We need the deck that roofs the electronics of a pavement robot and carries its sensor masts and instrument tray. Datum: midway between the two front posts, x to the left, y rearward.

It rests on four 30 x 30 posts with M8 threads in their cores, at x ±135, y 0 and 290. Two masts of the same profile stand on it at (±30, 105). A gyro takes two M4 screws at (0, -3) and (0, 45). Three cable seals for 20 mm holes in 3 mm sheet sit at y 161, x 22, -18 and -62. The instrument tray, 224 x 100, lies centred on (0, 247) with M5 thumb screws at (±100, 285), and brings 50 N. Below it, centred on (0, 225), is a 150 x 100 circuit board whose plugs must be reachable with the tray off.

Water drips from above. A hose passes 169 to the left. Five a year.

The deck must keep drips off, carry 50 N and still give access to the board. A flat laser-cut plate of 5052-H32, anodised, does this without bends or tooling, and 3 mm suits the cable seals.

It measures 300 x 320, which covers the posts fully and stays 19 clear of the hose. A 170 x 80 window under the tray opens the board from above; the plugs along its front 32 mm are reached at a slant, under the window's edge. The tray laps it by 27 at the sides and 10 at front and rear, so tray and deck together make a roof, closed but for the tray's unused threads. All 21 of the tray's M5 threads lie over the window, and as drawn drips still reach the board through every empty one. The tray's designer is therefore asked to have each thread that no instrument uses closed with an M5 x 6 set screw and threadlocker, flush in the 6 mm tray, before the tray goes in; that closes the roof.

The window leaves a strip 65 wide at each side. With 25 N on a strip, 43 from the rear post, the moment is 25 x 247 x 43 / 290 = 916 N mm, or about 9 MPa. Shocks of several times that are harmless.

Gyro and thumb screws go into pressed-in nuts, as 3 mm is too thin for lasting threads. Posts and masts get plain 9 mm holes for M8 screws.

The model, in build123d:

```python
"""Upper deck. With the payload tray over its window it roofs the electronics. The origin lies on the underside, 75 in front of the brief's datum."""

from build123d import *

HEAD_Y = 160
PROFILE = 30
HALF = PROFILE / 2
RAIL_X = 135
RAIL_OUT = RAIL_X + HALF
SHEET = 3
POST_YS = (75, 365)
MAST_X = 30
MAST_V = 20
CLEAR = {3: 3.4, 4: 4.5, 5: 5.5, 6: 6.6, 8: 9}  # ISO 273 clearance holes
CLINCH_HOLE = {3: 4.2, 4: 5.4, 5: 6.4}
GROMMET_HOLE = 20
PAYLOAD_Y = 322
THUMB_SCREWS = [(s * 100, 38) for s in (1, -1)]  # from the tray's centre
DECK_WINDOW = (170, 80)  # under the tray, whose unused threads must be plugged, and over the drive board
MODULE_EARS = 48
GYRO_AT = (0, 96)
DECK_SEALS = [(22, 236), (-18, 236), (-62, 236)]
POSTS = [(s * RAIL_X, y, way) for y, way in zip(POST_YS, (1, -1)) for s in (1, -1)]  # way isn't used here
GYRO_EARS = [(GYRO_AT[0], GYRO_AT[1] + s * MODULE_EARS / 2) for s in (1, -1)]
MASTS = [(MAST_X, HEAD_Y + MAST_V), (-MAST_X, HEAD_Y + MAST_V)]
THUMB_NUTS = [(x, PAYLOAD_Y + y) for x, y in THUMB_SCREWS]

with BuildPart() as deck:
    with BuildSketch():
        with Locations((0, sum(POST_YS) / 2)):
            RectangleRounded(2 * RAIL_OUT, POST_YS[1] - POST_YS[0] + PROFILE, 4)
        with Locations((0, PAYLOAD_Y)):
            RectangleRounded(*DECK_WINDOW, 10, mode=Mode.SUBTRACT)
        for diameter, places in ((CLEAR[8], [p[:2] for p in POSTS] + MASTS), (CLINCH_HOLE[4], GYRO_EARS), (CLINCH_HOLE[5], THUMB_NUTS), (GROMMET_HOLE, DECK_SEALS)):
            with Locations(*places):
                Circle(diameter / 2, mode=Mode.SUBTRACT)
    extrude(amount=SHEET)

result = deck.part
```
